Inside a servo motor, a small coupling turns the position encoder with the motor shaft, one to one. It has a hub on each shaft and a plastic ring floating between them. Design the hub; both shafts take the same one, 40,000 a year in all.

Each shaft ends in a stub 7.04 mm in diameter and 3 mm long, with a flat 3 mm from the axis that sets the angle. The ring is 24 mm outside and 17 mm in the bore. It has a slot across each end, 4.97 mm wide and 4 mm deep, and must slide along it to take up small errors of alignment. Any backlash would show as a position error. The torque is only the encoder's drag and inertia, below 0.05 N m. The place reaches about 100 °C and is lightly greased.

Torque is negligible here; what counts is that nothing is loose. I stamp the hub from 3 mm DC01, as thick as the stub is long, then broach the bore and grind the wings.

The bore is 7 mm H7 with a flat at 3 mm. On a 7.04 mm stub it is a press fit, and the flat fixes its angle. Two wings, ground to 5 mm, enter the ring's 4.97 mm slot with a slight grip, so there is no backlash, and still slide when greased. They span 23 mm, which reaches 3 mm into the ring's wall on each side without standing out of it.

The boss between them is 13 mm square with 3 mm corner radii. Its corners lie at radius 7.95 mm, which leaves about 0.5 mm inside the ring's bore for misaligned shafts. The hub is blackened against rust.

The part in CadQuery (millimetres):

```python
"""Coupling hub."""

import cadquery as cq

STUB_D = 7
STUB_FLAT = 3
HUB_T, HUB_BOSS, WING_W, WING_SPAN = 3, 13, 5, 23

boss = cq.Workplane("XY").rect(HUB_BOSS, HUB_BOSS).extrude(HUB_T).edges("|Z").fillet(3)
wings = cq.Workplane("XY").rect(WING_SPAN, WING_W).extrude(HUB_T).edges("|Z").fillet(1.5)

# D-shaped bore for the stub
bore = (
    cq.Workplane("XY")
    .circle(STUB_D / 2)
    .extrude(HUB_T)
    .cut(cq.Workplane("XY").moveTo(STUB_FLAT + 0.5, 0).rect(1, STUB_D).extrude(HUB_T))
)

# the inner corners, where the wings meet the boss
inner_corners = cq.selectors.BoxSelector(
    (-HUB_BOSS / 2 - 0.2, -WING_W / 2 - 0.2, 0),
    (HUB_BOSS / 2 + 0.2, WING_W / 2 + 0.2, HUB_T),
)

hub = boss.union(wings).edges("|Z").edges(inner_corners).fillet(0.8).cut(bore)

result = hub
```
